This part is the left wall of a floor-standing incubator's housing, with the strips of front and back beside it. 1,500 a year, indoors, wiped with ethanol.

Datum: the outer front corner at the part's foot; x inward, y back, z up.

- The housing is 632 deep here, and the part spans z = 0 to 1,048.
- The front frame ends at x = 65 in a rearward lip 12 deep, to which this part is joined.
- Two lock eyes, 22 wide and 3 thick, pass through the front at x = 24, z = 189 and 1,019. Each bends behind the face and takes an M5 screw at z = 203 and 1,005. Each pulls forward with 60 N.
- A latch keeper takes M4 screws at x = 41, z = 587 and 621; spare M4 points are at z = 336 and 872.
- Rear cover screws, ST4.2: x = 11, z = 252, 428, 604, 780, 956; x = 24, z = 149 and 1,034.
- The rear must be open inward of x = 32 above z = 134, and of x = 63 below.

Wall, front strip and rear strip can be one sheet, which puts no seam on a visible corner. I laser-cut it from 1.5 mm galvanised steel and fold it three times with a 1.5 mm inside radius. It is powder-coated after welding.

The front strip ends in a 12 mm lip that lies flat against the frame's lip, so the two can be spot-welded out of sight. The rear flange is 63 mm wide at the foot and is cut back to 32 mm above z = 134, which opens the back for assembly.

Each lock eye gets a slot 22.6 × 7.5 mm. It is higher than the eye is thick because the eye's bend needs room too. Under the 60 N pull the eye's foot bears behind the face at the slot's edge, and its screw only has to keep it from tilting.

M4 threads would have only two turns in 1.5 mm, so those four holes are 5.4 mm for clinch nuts. The cover's tapping screws cut their own thread in 3.2 mm holes.

The model, in CadQuery:

```python
"""Left side.

x = 0 is the housing's middle and z = 0 the chamber's; the brief's datum is at (-370, 0, -604).
"""

import cadquery as cq

W, H, D = 740, 1070, 632
ZC = 626  # middle of the chamber
T = 1.5
BASE_Z = 22
DECK_Z = 156
SEAM_X = 305
LIP = 12
REAR_X, WINDOW_X = 338, 307  # half widths of the rear opening and of the window below it
SPARE_SCREWS = [(-329, v) for v in (-268, 268)]
PILOT = 3.2
CLINCH = 5.4
COVER_SIDE = [(-359, 176 * k) for k in range(-2, 3)]
COVER_X, COVER_TOP, COVER_FOOT = -346, 430, -455
COVER_SCREWS = COVER_SIDE + [(COVER_X, v) for v in (COVER_TOP, COVER_FOOT)]
KEEPER_X = -329
KEEPER_VS = (-17, 17)
KEEPER_SCREWS = [(KEEPER_X, v) for v in KEEPER_VS]
FACE_NUTS = KEEPER_SCREWS + SPARE_SCREWS
LUG_V = 415
LUG_W = 22
EYE_T = 3
EYE_SCREW = 14
LOCK_X = -346
BEND = 2 * T  # outside radius of the bends


def holes(places, d, y):
    """Cutters for round holes in the upright face at y."""
    return (
        cq.Workplane("XZ", origin=(0, y, 0))
        .pushPoints(places)
        .circle(d / 2)
        .extrude(3, both=True)
    )


# bent sheet: front lip, front face, side and rear flange
part = (
    cq.Workplane("XY", origin=(0, 0, BASE_Z - ZC))
    .moveTo(-SEAM_X, LIP)
    .lineTo(-SEAM_X, BEND)
    .tangentArcPoint((-SEAM_X - BEND, 0), relative=False)
    .lineTo(-W / 2 + BEND, 0)
    .tangentArcPoint((-W / 2, BEND), relative=False)
    .lineTo(-W / 2, D - BEND)
    .tangentArcPoint((-W / 2 + BEND, D), relative=False)
    .lineTo(-WINDOW_X, D)
    .lineTo(-WINDOW_X, D - T)
    .lineTo(-W / 2 + BEND, D - T)
    .tangentArcPoint((-W / 2 + T, D - BEND), relative=False)
    .lineTo(-W / 2 + T, BEND)
    .tangentArcPoint((-W / 2 + BEND, T), relative=False)
    .lineTo(-SEAM_X - BEND, T)
    .tangentArcPoint((-SEAM_X - T, BEND), relative=False)
    .lineTo(-SEAM_X - T, LIP)
    .close()
    .extrude(H - BASE_Z)
)

# rear opening
part = part.cut(
    cq.Workplane("XY", origin=(-REAR_X, D - 5, DECK_Z - ZC)).box(REAR_X, 5, H, centered=False)
)

part = part.cut(holes(FACE_NUTS, CLINCH, 0))
part = part.cut(holes(COVER_SCREWS, PILOT, D))

# slots for the lock eyes and their bends
slot_top, slot_foot = LUG_V + EYE_T / 2 + 0.3, LUG_V - 1.9 * EYE_T
slot_v = (slot_top + slot_foot) / 2
part = part.cut(
    cq.Workplane("XZ")
    .pushPoints([(LOCK_X, e * slot_v) for e in (1, -1)])
    .rect(LUG_W + 0.6, slot_top - slot_foot)
    .extrude(3, both=True)
)
part = part.cut(holes([(LOCK_X, e * (LUG_V - EYE_SCREW)) for e in (1, -1)], 5.5, 0))

result = part
```
